A piston with a rubber O-ring and a PTFE guide ring slides 50 mm in this chamber of a welding gun's air cylinder, with 6 bar on its front side and open air behind. The chamber is held endwise between two 94 mm shoulders that stand 140 mm apart, squeezed by four tie rods whose inner sides pass 66.7 mm from the axis; spigots of 89.95 mm, 8 mm long with an O-ring, and 89.85 mm, 5 mm long, enter its 90 mm bore at front and rear. Air comes and goes through the end pieces, the outside sees spatter and dust, and the need is 120 a year.

With air led through the end pieces and the tie rods taking the pull, this can be a plain tube. It starts as drawn 6061-T6 tube and is fine-bored to 90.05 mm, because the O-ring needs a round, smooth wall. Hard anodising, 0.05 mm thick, then gives the bore a surface that seal and guide ring don't wear quickly. Half of that layer grows inward, which brings the bore to 90 mm and keeps the front spigot's 0.05 mm of play.

The outside is 94 mm, equal to the shoulders, which leaves a 2 mm wall; between its chamfers each end bears on a ring 0.7 mm wide. Pressure asks little of that wall: 0.6 × 45 / 2 = 13.5 MPa. The tie rods remain about 20 mm away.

The length is 140 mm between square ends. Inside, each end has a 1 mm chamfer, which leads the O-rings in without cutting them. There are no cross holes for a seal to pass.

CAD program (build123d, mm):

```python
"""Rear barrel."""

from build123d import *

BORE = 90
BARREL_D = 94
REAR_CAP_X = -388
MID_X = -241
MID_T = 14
REAR_BARREL_L = MID_X - MID_T / 2 - REAR_CAP_X


def section(*corners):
    """Half section of a turned piece through (diameter, z) or (diameter, z, chamfer)."""
    with BuildSketch(Plane.XZ) as sketch:
        Polygon(*[(c[0] / 2, c[1]) for c in corners], align=None)
        for d, z, size in [c for c in corners if len(c) == 3]:
            chamfer(sketch.vertices().sort_by_distance((d / 2, z, 0))[0], size)
    return sketch.sketch


length = REAR_BARREL_L

with BuildPart() as part:
    revolve(section((BORE, 0, 1), (BARREL_D, 0, 0.3), (BARREL_D, length, 0.3), (BORE, length, 1)), Axis.Z)

result = part.part
```
